A rigid test payload of 5,780 kg stands on six pads of a large welded frame. After welding, the pads are ground flat but differ in height by up to 3 mm either way. The payload's feet need one plane within 0.5 mm. We need the part that goes between pad and foot.

Datum: the pad's centre. The pad is 200 x 200 mm, with M20 threads at (±60, ±60) for the payload's own screws, and M10 threads at (±30, 0) that are free for this part. The foot comes down flat over the whole pad, nominally 25 mm above it.

Each foot rests with 9.5 kN, and presses with about 20 kN when the frame is moved hard. The part must stay in place when the payload is off, and is matched to its own pad. 240 a year.

Machining six pads in one plane would mean putting the whole frame on a mill. A small block cut to each pad's surveyed height does the same on an ordinary machine.

The chock covers the pad, 200 x 200 mm with 10 mm corners. At 20 kN the pressure is about 0.5 MPa, so strength doesn't decide the material, and S355 plate is the cheap choice. It is plasma cut from 30 mm plate, skimmed underneath and milled on top. The nominal height is 25 mm, with enough metal for the high and low pads.

Four 22 mm holes let the payload's M20 screws through to the pad. Two countersunk M10 screws at (±30, 0) hold the chock when the payload is off, and their heads stay below the foot. It is tumbled and blackened, as paint would add an uneven layer to a measured height.

Heights on one frame run from 22 to 28 mm, so a swapped chock can put its foot up to 6 mm out of plane, where 0.5 mm is allowed. Once milled, and before tumbling mixes them, each is therefore stamped on its side with the numbers of its frame and pad, in 5 mm characters. They differ on every piece, so the model leaves them out. The pad's designer is asked for the same numbers on the pad's side, in 5 mm characters above the weld, stamped before the frame is painted.

The model, in FreeCAD:

```python
"""Load chock."""

import FreeCAD as App
import Part
from FreeCAD import Vector

CLEAR = {4: 4.5, 5: 5.5, 6: 6.6, 8: 9, 10: 11, 12: 13.5, 16: 17.5, 20: 22, 24: 25}
SUNK_HEAD = {4: 8.96, 10: 22.4, 20: 40.3}  # ISO 10642 heads


def both(v):
    return -v, v


LOAD_PAD_OUTLINE = (100, 100, 10)  # half sizes and corner radius
CHOCK_T = 25  # nominal: each is milled to its own pad's height, then stamped on its side with the numbers of frame and pad
LOAD_BOLTS = [(x, y) for x in both(60) for y in both(60)]
CHOCK_SCREWS = [(x, 0) for x in both(30)]


def oblong(x, y, radius, thickness):
    """A plate with rounded corners from its half sizes."""
    plate = Part.makeBox(2 * x, 2 * y, thickness, Vector(-x, -y, 0))
    corners = [e for e in plate.Edges if e.BoundBox.ZLength > thickness / 2]
    return plate.makeFillet(radius, corners)


part = oblong(*LOAD_PAD_OUTLINE, CHOCK_T)

holes = [Part.makeCylinder(CLEAR[20] / 2, CHOCK_T, Vector(x, y, 0)) for x, y in LOAD_BOLTS]

drill = CLEAR[10] / 2
head = SUNK_HEAD[10] / 2 + 0.2
sink = head - drill
for x, y in CHOCK_SCREWS:
    holes.append(Part.makeCylinder(drill, CHOCK_T, Vector(x, y, 0)))
    holes.append(Part.makeCone(drill, head, sink, Vector(x, y, CHOCK_T - sink)))

for hole in holes:
    part = part.cut(hole)

result = part.removeSplitter()
Part.show(result)
```
